- One side of the swinging fork that carries a rover's rear track wheel.
- Datum: the hinge axis; x rearward, z up.
- A hinge sleeve of 32 mm outside diameter passes through at (0, 0).
- The wheel's 15 mm axle lies at (159, −76) and is clamped from outside. The wheel runs on the inner side.
- A 4 mm cover plate joins the two cheeks. Its top face is at z = 39 from x = −10 to 102, and its front end is folded down to about (−25, 11). It carries the damper.
- Load: about 680 N upward at the axle, which is half of one side's loaded weight, doubled for bumps. The track, tight at 550 N, also pulls the two cheeks' axle forward and about 21° upward with about 1,060 N at rest, and about 1,790 N when the sprocket drives forward with its peak of 37 N m.
- Mud, stones and rain.
- Four a rover, 80 a year.

I cut this from flat 4 mm S235. All the bends of the fork are in the cover plate, so one flat shape serves both sides, and 80 a year come off the laser with no folding.

The hinge hole is 32.3 mm, a slip fit that holds the sleeve for welding, with 34 mm of radius round its centre. The axle hole is 15.4 mm, which leaves room for the paint, and its end is rounded to 24 mm.

The upper edge rises to z = 49 over the cover plate and still stands about 3 mm above it at the rear end. The weld therefore has a corner to lie in along the whole joint. The lower edge is a hollow arc of 195 mm radius. A four-sided window between hinge and axle takes out about 70 g.

The part in CadQuery (millimetres):

```python
"""Fork cheek, drawn flat from the hinge axis: x rearward, y up (the brief's z), the plate's middle on z = 0."""

from math import acos, atan2, cos, degrees, dist, radians, sin, tan
import cadquery as cq

PLATE = 4
REAR_R = 105
FRONT_R = 65
MIDDLE_X, HINGE_SPREAD, HINGE_Z = 6, 174, 187
FRONT_HINGE, REAR_HINGE = (MIDDLE_X - HINGE_SPREAD, HINGE_Z), (MIDDLE_X + HINGE_SPREAD, HINGE_Z)
REAR_AXLE_X = 339
STANCE = 5.5
TAB_PLAY = 0.3
AXLE_D = 15
AXLE_HOLE = AXLE_D + 0.4
BOSS_D = 32
FRONT_TILT = 18  # degrees by which the rover's front arm rises forward; its sizes are (along it, above it) from its own hinge
ROAD_WHEEL = (160, -104)


def polar(radius, angle, centre=(0, 0)):
    return centre[0] + radius * cos(radians(angle)), centre[1] + radius * sin(radians(angle))


def seen_from(origin, point):
    return point[0] - origin[0], point[1] - origin[1]


def heading(vector):
    return degrees(atan2(vector[1], vector[0]))


def normals(circles):
    """For each circle (x, y, r), the outward normal of the tangent that leads anticlockwise to the next."""
    return [heading(seen_from(a, b)) - degrees(acos(round((a[2] - b[2]) / dist(a[:2], b[:2]), 12))) for a, b in zip(circles, circles[1:] + circles[:1])]


def wrap(circles):
    """The outline that wraps circles (x, y, r) anticlockwise; r is negative in a hollow."""
    leaving = normals(circles)
    sketch = cq.Workplane("XY").workplane(offset=-PLATE / 2).moveTo(*polar(circles[0][2], leaving[-1], circles[0]))
    for k, (x, y, r) in enumerate(circles):
        arriving, following = leaving[k - 1], circles[(k + 1) % len(circles)]
        turn = (leaving[k] - arriving) % 360 if r > 0 else -((arriving - leaving[k]) % 360)
        sketch = sketch.threePointArc(polar(r, arriving + turn / 2, (x, y)), polar(r, leaving[k], (x, y)))
        sketch = sketch.lineTo(*polar(following[2], leaving[k], following))
    return sketch.close()


def on_front_arm(point):
    """(x, z) of a point of the front arm."""
    return polar(point[1], 90 - FRONT_TILT, polar(point[0], 180 - FRONT_TILT, FRONT_HINGE))


def on_belt(x, radius):
    """The axle of a wheel that stands on the same floor as the front road wheel."""
    return x, ROAD_AXLE[1] + (radius - FRONT_R) / cos(radians(STANCE)) - (x - ROAD_AXLE[0]) * tan(radians(STANCE))


ROAD_AXLE = on_front_arm(ROAD_WHEEL)
REAR_AXLE = on_belt(REAR_AXLE_X, REAR_R)
FORK_AXLE = seen_from(REAR_HINGE, REAR_AXLE)

outline = wrap([(0, 0, 34), (0, -233, -195), (*FORK_AXLE, 24), (85, 24, 25), (-6, 29, 20)])

plate = (
    outline
    .moveTo(0, 0).circle((BOSS_D + TAB_PLAY) / 2)
    .moveTo(*FORK_AXLE).circle(AXLE_HOLE / 2)
    .extrude(PLATE)
)

corners = [(53, 22, 4), (90, 30, 6), (126, -39, 3), (57, -8, 4)]  # (x, y, radius)
window = (
    cq.Workplane("XY").workplane(offset=-PLATE / 2)
    .polyline([(x, y) for x, y, r in corners]).close()
    .extrude(PLATE)
)
for x, y, r in corners:
    window = window.edges(cq.selectors.NearestToPointSelector((x, y, 0))).fillet(r)

result = plate.cut(window)
```
